When the arm of our robot runs in fast, a chain of flat links comes over a pair of rails at the back of the shoulder and drops through the deck. Its loose tail can be flung outward. Catch it and lead it into the deck's opening.

From the tilt axis, going backward: the links' outer face hangs at 138 to 141 while the arm is level. As the shoulder tilts and the links turn over the rails, it comes out to a radius of 150 about the axis. The links are 50 wide, and one carries a round lug, 24 across and 10 high, on the middle of that face. The deck's top is 97 below the axis. Its opening ends at 165 within 16 of the middle and at 155 further out; the deck itself ends at 173. There are M3 threads at 166, 21 to each side.

Outside all this a rubber bellows moves. Its frames leave a round arch free, of 50 radius about a point 119 behind the axis, and the upper one sweeps along it as the shoulder tilts. The lower one is fixed: it slopes down 6° going backward from the axis, and reaches 8 below that line. Yearly need: 100.

A horn behind the links does the job: it is struck only when the tail leaves the rails, so it stands on a radius of 152 about the tilt axis, 11 to 14 mm off the links as they hang with the arm level, and 2 mm off where their hinges come furthest out.

Two runners, from 13 to 21 either side of the middle, take the links. Between them is a channel 26 wide and 10 deep for the 24 mm lug, which would otherwise hit first and tip its link.

The horn follows the arc up to 30° above the axis, where its tip is cut back as a lead-in. Below the axis it runs straight down to the deck, so the tail arrives in line with the opening. Its back is rounded to 47 radius, 3 mm inside the bellows' upper frame. The fixed lower frame, which slopes, clears the back by 1.2 mm and the edges of the rib by 0.6 mm.

A rib behind the channel stiffens it against the blow, and a 5 mm foot takes the two M3 screws.

The curved channel would be awkward to mill and not worth a mould, so it is printed in PA12 and left unpainted.

The model, in build123d:

```python
"""Chain guide. A horn behind the links catches their tail when it is flung off the rails, and leads it through the deck; the round lug runs in its channel.
x runs backward from the column's turning axis and z up from the floor; the tilt axis, J2, lies at x = -91, z = 614."""

import math
from build123d import *

J2_X, J2_Z = -91, 614
FAN_CROWN = 176
FAN_HALF = 57
DECK_T = 12
DECK_Z = 505
TOWER_L = 160
FOOT_T = 5
GUIDE_R, GUIDE_TOP, GUIDE_LANE = 152, 30, (13, 21)  # the links' outer guide, about J2: its runners, the angle of its tip, and their sides
STOP_H = 10
CUT = Mode.SUBTRACT
Y = Vector(0, 1, 0)
Z = Vector(0, 0, 1)
SIDES = (-1, 1)
FAR = 400


def polar(r, angle, centre=(0, 0)):
    return centre[0] + r * math.cos(math.radians(angle)), centre[1] + r * math.sin(math.radians(angle))


def closed(runs):
    """A face from arcs (start, middle, end) and corners (point,), with straight lines between them."""
    edges = []
    for run, following in zip(runs, runs[1:] + runs[:1]):
        if len(run) == 3:
            edges.append(Edge.make_three_point_arc(*run))
        if (following[0] - run[-1]).length > 1e-6:
            edges.append(Edge.make_line(run[-1], following[0]))
    return Face(Wire(edges))


def outline(*corners):
    """A sketch through corners (x, y) or (x, y, radius)."""
    points, runs = [Vector(*c[:2]) for c in corners], []
    for k, (corner, p) in enumerate(zip(corners, points)):
        if len(corner) == 2 or not corner[2]:
            runs.append((p,))
            continue
        a, b = (points[k - 1] - p).normalized(), (points[(k + 1) % len(points)] - p).normalized()
        half, r = math.acos(a.dot(b)) / 2, corner[2]
        runs.append((p + a * (r / math.tan(half)), p + (a + b).normalized() * (r / math.sin(half) - r), p + b * (r / math.tan(half))))
    return closed(runs)


def oblong(w, h, r=0, at=(0, 0)):
    return outline(*[(at[0] + i * w / 2, at[1] + j * h / 2, r) for i, j in ((1, -1), (1, 1), (-1, 1), (-1, -1))])


def disc(d, at=(0, 0)):
    return Face(Wire.make_circle(d / 2, Plane((*at, 0))))


def across(sketch, y0, y1):
    """A side view (x, z) drawn out along y."""
    return Solid.extrude(Pos(0, y0, 0) * (Plane.XZ * sketch), Y * (y1 - y0))


def block(xs, ys, zs):
    return Solid.make_box(*(abs(b - a) for a, b in (xs, ys, zs)), Plane((min(xs), min(ys), min(zs))))


def rod(d, at, way, length):
    return Solid.make_cylinder(d / 2, length, Plane(at, z_dir=way))


CLEAR = {2: 2.4, 2.5: 2.9, 3: 3.4, 4: 4.5, 5: 5.5, 6: 6.6}
DECK_BACK = TOWER_L / 2 + 2
GUIDE_SCREWS = [(75, s * 21) for s in SIDES]

(inner, outer), deck, x, spring = GUIDE_LANE, DECK_Z + DECK_T, J2_X + GUIDE_R, FAN_CROWN - FAN_HALF
section = (disc(2 * (GUIDE_R + 14 - spring), (spring, 0)) & oblong(FAR, 2 * outer, 0, (GUIDE_R + FAR / 2, 0))) - oblong(2 * STOP_H, 2 * inner, 0, (GUIDE_R, 0))
place, back = Pos(J2_X, 0, J2_Z), DECK_BACK - 1
tip = Pos(J2_X, J2_Z) * outline(*(polar(GUIDE_R + r, GUIDE_TOP + a) for r, a in ((-1, -10), (8, 0.5), (-5, 2))))
with BuildPart() as guide:
    add(place * Solid.revolve(section.face(), GUIDE_TOP, Axis((0, 0, 0), -Y)))
    add(Solid.extrude(place * section.face(), Z * (deck - J2_Z)))
    add(across(outline((x + STOP_H + 1, deck), (back, deck), (back, deck + 40), (x + STOP_H + 1, deck + 80)), -inner, inner))
    add(block((x + 4, back), (-outer - 4, outer + 4), (deck, deck + FOOT_T)).cut(block((x, x + STOP_H), (-inner, inner), (deck, J2_Z))))
    add([across(tip, -outer, outer), *(rod(CLEAR[3], (*p, deck), Z, FOOT_T) for p in GUIDE_SCREWS)], mode=CUT)

result = guide.part
```
